This is the floor of a small indoor robot on two 66 mm wheels, and it must also hold the gearmotors upright and the top deck's underside 74 mm above the ground. Measured from the top deck's centre, x forward and z from the ground, the axle lies at x 9, z 33; each gearmotor's outer face stands at y ±51, with an 8 mm boss on the axle, a 4.2 mm boss 11.75 ahead and M3 screws 9 behind, 8.75 up and down, and the wheels begin at y ±56.3 (hubs ±53.3) and press with 4.5 N at y ±69.5. Fixed M3 threads serve the top deck at (36,±45), (-17,45), (-14,-45), the 18.5 mm high castor at (-62,±19), the battery holder at (-52,±30.8), which also rests at (-31,0) and (-73,0), and the board at (-17,±28), (11,±20), while a sensor plate bolts on at (63.8,±37); 3,000 a year.

One sheet can do all of this. Floor, two walls and the flanges under the top deck are punched from 1.5 mm aluminium 5052-H32 and folded, which saves posts and motor brackets. At 3,000 a year a turret punch with standard tools needs no die of its own.

The flanges are bent first, then the walls, with 1.5 mm wide reliefs at the walls' ends. The lower motor screw's hole in each wall ends only 1 mm above the bend, less than the sheet's thickness, and folding would pull it oval: it must be punched as a 2 mm pilot, and drilled out to 3.5 mm after folding. Each wall is 64 mm long and stands in a 73 mm bay cut for the wheel. Its outer face, at y 52.5, leaves 3.8 mm to the wheel and 0.8 mm to its hub.

The wheel bends the wall with 4.5 x 17.75 = 80 N mm. Through the axle's holes 50 mm of width remain, 19 mm³, so the stress is about 4 MPa. Holes of 8.6 and 5 mm clear the bosses.

The sheet alone would hold only three turns of M3, so 4.2 mm holes take clinched steel threads. The sensor plate's screws pass through 4 mm slots along the nose.

CAD program (build123d, mm):

```python
"""Lower deck. z = 0 is the floor's underside, 18.5 mm above the ground."""

from build123d import *

UP = (Align.CENTER, Align.CENTER, Align.MIN)
SIDES = (1, -1)  # left, right
SHEET = 1.5
BEND_R = 1.5
BEND_OUT = BEND_R + SHEET
M3_HOLE = 3.2
SCREW_HOLE = 3.5  # takes up the punching and the coat
WHEEL_D = 66
AXLE_X = 9
AXLE_Z = WHEEL_D / 2
GROUND_CLEARANCE = 18.5
DECK_GAP = 54
DECK_SCREWS = [(36, 45), (-17, 45), (36, -45), (-14, -45)]  # the rear pair is staggered, so the deck fits one way only
NOSE_X, NOSE_R = -23, 100  # centre and radius of the front edge
TAIL_X, TAIL_R = -10, 75.5
HORN_R = 5
WHEEL_BAY = 73
BAY_Y = 51.3
WALL_L = 64
WALL_IN = 51
WALL_OUT = WALL_IN + SHEET
BEND_Y = WALL_IN - BEND_R
RELIEF_W, RELIEF_L = 1.5, 6  # bend reliefs at the ends of each wall
RELIEF_Y = 51.5
FLANGE_W = 13
CLINCH_HOLE = 4.2
ARC_SLOT_W = 4
NOSE_SLOT_R, INNER_SLOT_R, TAIL_SLOT_R = 94.3, 80.5, 70.3
ARC_SLOTS = [  # centre x, radius, from, to (degrees)
    *[(NOSE_X, NOSE_SLOT_R, *span) for span in ((-37, -21.5), (-17, -2.5), (2.5, 17), (21.5, 37))],
    (NOSE_X, INNER_SLOT_R, -25.5, 25.5),
    *[(TAIL_X, TAIL_SLOT_R, *span) for span in ((111, 131.5), (138.5, 176), (184, 221.5), (228.5, 249))],
]
NOSE_HOLES = [(x, side * 26) for x in (45, 60) for side in SIDES]
AXLE_HOLE = 8.6
LAY_X = 11.75
MOUNT_X = -9
MOUNT_HOLES = [(MOUNT_X, side * 8.75) for side in SIDES]  # M3 at 17.5, the standard of TT gearmotors
PIN_BOSS_HOLE = 5
CASTOR_X = -62
CASTOR_PITCH = 38
CASTOR_HOLES = [(CASTOR_X, side * CASTOR_PITCH / 2) for side in SIDES]
HOLDER_X = -52
CELL_PITCH = 15.4
HOLDER_HOLES = [(HOLDER_X, side * 2 * CELL_PITCH) for side in SIDES]
HOLDER_SPACERS = HOLDER_HOLES + [(HOLDER_X + end * 21, 0) for end in SIDES]  # two take the screws, two carry the tray's ends
BOARD_X = -3
BOARD_HOLES = [(x, side * y) for x, y in ((-14, 28), (14, 20)) for side in SIDES]  # the front pair leaves the gearmotors room to go in
STANDOFFS = [(BOARD_X + x, y) for x, y in BOARD_HOLES]

height = SHEET + DECK_GAP
with BuildPart() as deck:
    with BuildSketch() as floor:
        with Locations((NOSE_X, 0)):
            Circle(NOSE_R)
        with Locations((AXLE_X + WHEEL_BAY / 2, 0)):
            Rectangle(NOSE_R, 2 * NOSE_R, align=(Align.MIN, Align.CENTER), mode=Mode.INTERSECT)
        with BuildSketch():
            with Locations((TAIL_X, 0)):
                Circle(TAIL_R)
            with Locations((AXLE_X - WHEEL_BAY / 2, 0)):
                Rectangle(TAIL_R, 2 * TAIL_R, align=(Align.MAX, Align.CENTER), mode=Mode.INTERSECT)
        fillet(floor.vertices().filter_by(lambda v: abs(v.Y) > WALL_OUT), HORN_R)
        with Locations((AXLE_X, 0)):
            Rectangle(WHEEL_BAY, 2 * BAY_Y)
            with GridLocations(WALL_L + RELIEF_W, 2 * RELIEF_Y, 2, 2):
                SlotOverall(RELIEF_L, RELIEF_W, rotation=90, mode=Mode.SUBTRACT)
            with GridLocations(0, 2 * (BEND_Y + BEND_OUT), 1, 2):
                Rectangle(WALL_L, 2 * BEND_OUT, mode=Mode.SUBTRACT)
        for x, radius, start, end in ARC_SLOTS:
            SlotArc(Edge.make_circle(radius, Plane((x, 0, 0)), start, end), ARC_SLOT_W, mode=Mode.SUBTRACT)
    extrude(amount=SHEET)
    with Locations(*NOSE_HOLES):
        Hole(M3_HOLE / 2)
    with Locations(*CASTOR_HOLES, *HOLDER_SPACERS, *STANDOFFS):
        Hole(CLINCH_HOLE / 2)
    # Both walls, folded up, with their flanges folded in
    with BuildSketch(Plane.YZ.offset(AXLE_X)):
        with Locations((0, height / 2)):
            RectangleRounded(2 * WALL_OUT, height, BEND_OUT)
            RectangleRounded(2 * WALL_IN, height - 2 * SHEET, BEND_R, mode=Mode.SUBTRACT)
        Rectangle(2 * BEND_Y, height, mode=Mode.SUBTRACT)
        with Locations((0, height)):
            Rectangle(2 * (WALL_OUT - FLANGE_W), height, mode=Mode.SUBTRACT)
    extrude(amount=WALL_L / 2, both=True)
    with Locations(*[(x, y, height - SHEET) for x, y in DECK_SCREWS]):
        Cylinder(CLINCH_HOLE / 2, SHEET, align=UP, mode=Mode.SUBTRACT)
    with Locations(Plane((AXLE_X, 0, AXLE_Z - GROUND_CLEARANCE), x_dir=(1, 0, 0), z_dir=(0, 1, 0))):
        Hole(AXLE_HOLE / 2)
        with Locations((LAY_X, 0)):
            Hole(PIN_BOSS_HOLE / 2)
        with Locations(*MOUNT_HOLES):
            Hole(SCREW_HOLE / 2)

result = deck.part
```
